- Connects a gearmotor's shaft to a small robot's wheel and runs in the wheel bearing.
- Datum: robot's centre, z outward along the axle.
- Shaft: 3 mm, 2.5 over its flat; ends at z = 39, flat from z = 31. Gearbox face at z = 29.
- Bearing: bore 8 mm, z = 31.5 to 35; inner ring 9.4 mm across, outer ring's lip from 10.8 mm.
- Wheel: rests on the bearing's inner ring at z = 35. Hexagonal socket, 6.06 mm across flats at z = 35, tapering by 0.6° a side to 5.88 mm at z = 43.4, then a 4.5 mm hole to its outer face at z = 45.
- A 2 mm screw with a 7 mm washer head, put in from outside, must clamp wheel and inner ring together.
- Torque: 0.15 N m when the motor stalls.
- 100,000 a year.

The hardest-worked spot is the shaft's flat. It engages over 7.6 mm, and a stall presses it with 150 x 3 / (7.6 x 1.12²) = 47 MPa at the edge. Glass-filled nylon, PA6-GF30, bears that and can be injection moulded with the D-shaped bore finished.

At the inner end a 9.2 mm collar sits behind the bearing's inner ring without touching the outer one. The journal is 7.99 mm across. Beyond the bearing a hexagon, 6 mm across flats at z = 35, drives the wheel. It tapers by 0.6° a side as its socket does, so it stays 0.03 mm clear on each side along its whole length. Journal and hexagon are formed in one cavity so that they run true to each other.

A 4.2 mm stub carries on from the hexagon and ends at z = 44.7, 0.3 mm below the wheel's outer face. The screw's washer therefore lands on the wheel, not on the hub, and pulls wheel, inner ring and collar tight.

A short cone at the bore's mouth guides the shaft in.

The model, in CadQuery:

```python
"""Hub."""

from math import cos, radians, sqrt, tan
import cadquery as cq

FINE_DRAFT = 0.6
BOSS_D = 4.2
PILOT_D = 1.7
MOTOR_FACE = 29
SHAFT_D, SHAFT_FLAT, SHAFT_L = 3, 2.5, 10  # N20 D-shaft
BEARING_ID = 8
BEARING_W = 3.5
BEARING_Z = 31.5
BEARING_TOP = BEARING_Z + BEARING_W
COLLAR_D = 9.2
HUB_Z, HUB_TOP, HUB_AF, HUB_PLAY = 30.2, 43.1, 6.0, 0.3
NAVE_Z = 45


def lean(height, draft):
    return abs(height) * tan(radians(draft))


def post(root, tip, d=BOSS_D, draft=FINE_DRAFT):
    """A drafted round post, d across at its free end."""
    height = tip - root
    return (
        cq.Workplane("XY", origin=(0, 0, root))
        .circle(d / 2 + lean(height, draft))
        .extrude(height, taper=draft)
    )


def hexagon(top):
    """The drive between hub and wheel."""
    return (
        cq.Workplane("XY", origin=(0, 0, BEARING_TOP - 0.2))
        .polygon(6, HUB_AF / cos(radians(30)))
        .extrude(top - BEARING_TOP + 0.2, taper=FINE_DRAFT)
    )


hub = (
    cq.Workplane("XZ")
    .polyline([
        (0, HUB_Z), (COLLAR_D / 2, HUB_Z), (COLLAR_D / 2, BEARING_Z), (BEARING_ID / 2 - 0.005, BEARING_Z),
        (BEARING_ID / 2 - 0.005, BEARING_TOP - 0.5), (BEARING_ID / 2 - 0.3, BEARING_TOP - 0.2), (0, BEARING_TOP - 0.2),
    ])
    .close()
    .revolve(360, (0, 0, 0), (0, 1, 0))
    .union(hexagon(HUB_TOP).faces(">Z").edges().chamfer(0.4))
    .union(post(HUB_TOP, NAVE_Z - HUB_PLAY))
)

# D-bore for the N20 shaft, with its lead-in
bore_r = SHAFT_D / 2 + 0.03
flat_y = SHAFT_FLAT + 0.03 - SHAFT_D / 2
flat_x = sqrt(bore_r**2 - flat_y**2)
d_bore = (
    cq.Workplane("XY", origin=(0, 0, HUB_Z))
    .moveTo(-flat_x, flat_y)
    .threePointArc((0, -bore_r), (flat_x, flat_y))
    .close()
    .extrude(MOTOR_FACE + SHAFT_L + 0.5 - HUB_Z)
)
pilot = cq.Workplane("XY", origin=(0, 0, HUB_Z)).circle(PILOT_D / 2).extrude(NAVE_Z - HUB_Z)

result = (
    hub.cut(d_bore)
    .cut(post(HUB_Z, HUB_Z + 1.2, SHAFT_D + 0.06, 15))
    .cut(pilot)
)
```
